This circuit board is also the frame of a 17 g quadcopter. Two shells clamp it between them, and it joins the middle to four motors. I need its outline and openings; 200,000 a year.

From the middle of the board, lens toward -y, in mm:
- Shell rims: a 24 square body, 6.4 wide arms on the diagonals, and pods of 4.6 radius round the motor axes at x, y ±16.26.
- Motors: 6 across. They pass through the board from above with their two 0.4 leads, which rise 3.5 inboard of the axis.
- Clamping screws: 1.4, at ±10.75.
- A lamp 3.9 outboard of each motor axis. The shell's bumper begins at 4.85.
- Camera at the front: rear face at y -9.0, with a tail 6.6 wide rising behind it.
- The upper shell's skirt beside the camera: 12.4 wide, inner face at y -10.95.

Each motor pulls up with 0.09 N at most. Falls from 1 m are normal use.

FR4 carries the copper and the load together, so one routed 0.8 mm board does both jobs. In flight the weakest place is the arm at its screw hole: 0.09 N at 7.8 mm is 0.7 N mm, and on 4.7 x 0.8 mm that is about 1.4 MPa. Falls remain to be tested.

The outline follows the shell rims. Motor holes are 6.3 mm, so the board never places a can, and leave a ring 1.45 mm wide at the sides. A 1.7 mm notch on the inboard side of each hole lets the leads through with the motor. At the tip the board swells to 4.65 mm from the axis to carry the lamp, with 0.75 mm of board outboard of the lamp's centre. That is 0.2 mm short of the bumper. Routing holds an edge to about ±0.1 mm, so with the tip at 4.8 mm, only 0.05 mm short, a large board would bind between the bumpers.

The screw holes are 1.7 mm. In front, the edge steps back to y -10.7 behind the skirt, and a 7 mm notch goes back to y -8.75 to clear the camera and its tail.

The part in FreeCAD (millimetres):

```python
"""Main board."""

import math
import FreeCAD as App
import Part
from FreeCAD import Vector

ARM = 23.0  # middle to motor axis
ARM_WIDTH = 6.4
BODY = 24.0  # the centre body, square at the seam
POD_R = 4.6
BOARD_T = 0.8
SKIRT_WIDTH = 12.4  # hides the board's edge beside the lens
SCREW_OUT = -7.8
SCREW_CLEAR = 1.7
MOTOR_D = 6.0
MOTOR_HOLE = MOTOR_D + 0.3  # clears the can by 0.15 a side, and backs it up in a crash
CAMERA_BACK = -9.4
SENSOR_T = 0.4
CAMERA_REAR = CAMERA_BACK + SENSOR_T
BOARD_TIP_R, BOARD_LOBE_R, BOARD_FRONT, BOARD_CORNER = 4.65, 3.8, -10.7, 0.6  # the tip stays 0.2 short of the shell's bumper
CAMERA_NOTCH_WIDTH, CAMERA_NOTCH_BACK = 7.0, CAMERA_REAR + 0.25
LEAD_NOTCH_WIDTH, LEAD_NOTCH_OUT = 1.7, -4.1  # in each motor hole: the motor goes in and comes out from above, with its leads

Z = Vector(0, 0, 1)


def upright_edges(shape):
    return [e for e in shape.Edges if e.BoundBox.ZLength > BOARD_T / 2]


def from_middle(edge):
    return math.hypot(edge.CenterOfMass.x, edge.CenterOfMass.y)


def rounded_box(length, width, radius, corner):
    box = Part.makeBox(length, width, BOARD_T, corner)
    return box.makeFillet(radius, upright_edges(box))


def cylinder(radius, out):
    """A cylinder out along +x, with its seam towards the middle."""
    return Part.makeCylinder(radius, BOARD_T).rotated(Vector(), Z, 180).translated(Vector(out, 0, 0))


def on_arms(shape):
    """The shape, drawn along +x, on each of the four arms."""
    return [shape.rotated(Vector(), Z, angle) for angle in (45, 135, 225, 315)]


def frame_plan():
    """The centre body and the four arms, as they lie in the seam."""
    body = Part.makeBox(BODY, BODY, BOARD_T, Vector(-BODY / 2, -BODY / 2, 0))
    arm = Part.makeBox(2 * ARM, ARM_WIDTH, BOARD_T, Vector(-ARM, -ARM_WIDTH / 2, 0))
    plan = body.multiFuse([arm.rotated(Vector(), Z, angle) for angle in (45, -45)]).removeSplitter()
    return plan.makeFillet(BOARD_CORNER, sorted(upright_edges(plan), key=from_middle)[:8])


pod = Part.makeCylinder(POD_R, BOARD_T, Vector(ARM, 0, 0))
lobe = cylinder(BOARD_LOBE_R, ARM + BOARD_TIP_R - BOARD_LOBE_R)  # carries the lamp
board = frame_plan().multiFuse(on_arms(pod) + on_arms(lobe)).removeSplitter()
board = board.makeFillet(BOARD_CORNER, [e for e in upright_edges(board) if ARM - POD_R < from_middle(e) < ARM - 2])

for width, back in ((SKIRT_WIDTH + 0.8, BOARD_FRONT), (CAMERA_NOTCH_WIDTH, CAMERA_NOTCH_BACK)):
    board = board.cut(rounded_box(width, 6, 0.5, Vector(-width / 2, back - 6, 0)))

holes = []
for radius, d in ((ARM, MOTOR_HOLE), (ARM + SCREW_OUT, SCREW_CLEAR)):
    holes += on_arms(cylinder(d / 2, radius))
lead_notch = rounded_box(-LEAD_NOTCH_OUT, LEAD_NOTCH_WIDTH, 0.5, Vector(ARM + LEAD_NOTCH_OUT, -LEAD_NOTCH_WIDTH / 2, 0))
board = board.cut(holes + on_arms(lead_notch))

result = board.removeSplitter()
Part.show(result)
```
